It shields the two motors on a welding robot's turret from spatter and knocks; the motors are sealed themselves. Datum: shoulder axis along y, x forward, z up.

- Turret rim: a flat face through (0, −10.2, 8), normal (0, −0.788, 0.616). On it u runs along x and v upward. Corners: (134, 127), (−124, 127), (−426, 26), (−426, −232), (−358, −302), (53, −302), (134, −157).
- Eighteen M8 threads: u = 123 at v = 104, 18, −68, −154; (84, −223); v = −291 at u = 44, −55, −154, −253, −352; u = −415 at v = −227, −105, 17; (−320, 50); (−222, 83); v = 117 at u = −122, −40, 45.
- Shoulder motor on the y axis: within 174 square, its flange at y = 39 to 56, back to y = −228.
- Base motor: within 174 square, upright at (−270, −35), top at z = −11.
- Comes off for service. 400 a year.

The two motors stand at right angles, so a plain box would waste room. A faceted shell follows them closely. In sheet it would be a dozen bends and long welds; sand-cast in A356 it comes out in one piece, and 400 a year pays for the pattern. Square to x, the front and rear faces would have no draft and would tear the sand, so both lean in by 1.5° toward the closed side at y = −256; at y = 0 they stand at x = 108 and −400. The mould must also part along a line tilted 3° up from −y: straight along y the roof would have no draft either, and square to the rim the underside and the lower front face would lock in the sand. At 3° the shell's other faces have about 3° of draft or more.

The wall is 5 mm, with outside edges rounded to 9 mm. The roof's inner face is at z = 91, 4 mm over the shoulder motor's flange, and the side's is at y = −251, 23 mm behind that motor. The two don't move against each other, but a sand casting of this size can be out by 2 mm: with a gap of 1 mm the roof could rest on the flange, and the rim wouldn't seat. The gap still has to be checked on the first castings.

Round the opening runs a flange 8 mm thick with the rim's own outline. Its underside is the only milled face, and eighteen 9 mm holes are drilled from it. Because the rim slopes, the cover lifts away sideways and lays both motors open. There is no gasket groove, as it only has to stop spatter.

CAD program (FreeCAD, mm):

```python
"""Shoulder cover."""

import FreeCAD as App
import Part
from FreeCAD import Vector

CLEAR = {8: 9}


def beyond(through, normal):
    """A large block on the side of a plane that its normal points to."""
    block = Part.makeBox(4000, 4000, 2000, Vector(-2000, -2000, 0))
    block.Placement = App.Placement(through, App.Rotation(Vector(0, 0, 1), normal))
    return block


def hull(facets, inset=0, r=0):
    """A faceted body: each facet is its outward normal and a point on it."""
    body = Part.makeBox(1500, 1500, 1500, Vector(-750, -750, -750))
    for normal, through in facets:
        normal = Vector(*normal).normalize()
        body = body.cut(beyond(Vector(*through) - normal * inset, normal)).Solids[0]
    if r:
        body = body.makeFillet(r, body.Edges)
    return body


COVER_WALL = 5
RIM_SLOPE = 52
COVER_RIM_T = 8
RIM = App.Placement(Vector(0, 0, 0), App.Rotation(Vector(1, 0, 0), RIM_SLOPE)) * App.Placement(Vector(0, 0, 13), App.Rotation())
RIM_OUTLINE = [(134, 127), (-124, 127), (-426, 26), (-426, -232), (-358, -302), (53, -302), (134, -157)]
RIM_SCREWS = [*[(123, v) for v in (104, 18, -68, -154)], (84, -223), *[(44 - 99 * k, -291) for k in range(5)],
              *[(-415, v) for v in (-227, -105, 17)], (-320, 50), (-222, 83), *[(u, 117) for u in (-122, -40, 45)]]
# The front and rear lean in by 1.5 degrees, to draw from the sand
SHOULDER_SIDES = [((0, 0, 1), (0, 0, 96)), ((1, -0.0262, 0), (108, 0, 0)), ((-1, -0.0262, 0), (-400, 0, 0)), ((-0.27, 0, 1), (-98, 0, 96)), ((-0.37, -1, 0), (-98, -256, 0))]
SHOULDER_COVER_FACETS = [*SHOULDER_SIDES, ((0, -1, 0), (0, -256, 0)), ((0, 1, 0), (0, 120, 0)), ((1, -0.4, 0), (108, -199, 0)),
                         ((0.87, -0.08, -0.49), (108, -199, -48)), ((0, -0.5, -1), (0, -256, -170))]


def shoulder_cover_casting():
    body = hull(SHOULDER_COVER_FACETS, r=9)
    body = body.cut(beyond(RIM.multVec(Vector(0, 0, 1)), RIM.Rotation.multVec(Vector(0, 0, -1))))

    points = [Vector(u, v, 0) for u, v in RIM_OUTLINE]
    rim = Part.Face(Part.makePolygon(points + points[:1])).extrude(Vector(0, 0, COVER_RIM_T))
    rim = rim.makeFillet(12, [e for e in rim.Edges if e.BoundBox.ZLength > COVER_RIM_T / 2])

    body = body.fuse(rim.transformed(RIM.toMatrix()))
    return body.cut(hull(SHOULDER_COVER_FACETS, COVER_WALL, r=4))


blank = shoulder_cover_casting()
screws = [Part.makeCylinder(CLEAR[8] / 2, COVER_RIM_T + 1.5, Vector(u, v, -1)).transformed(RIM.toMatrix()) for u, v in RIM_SCREWS]

result = blank.cut(screws).removeSplitter()
Part.show(result)
```
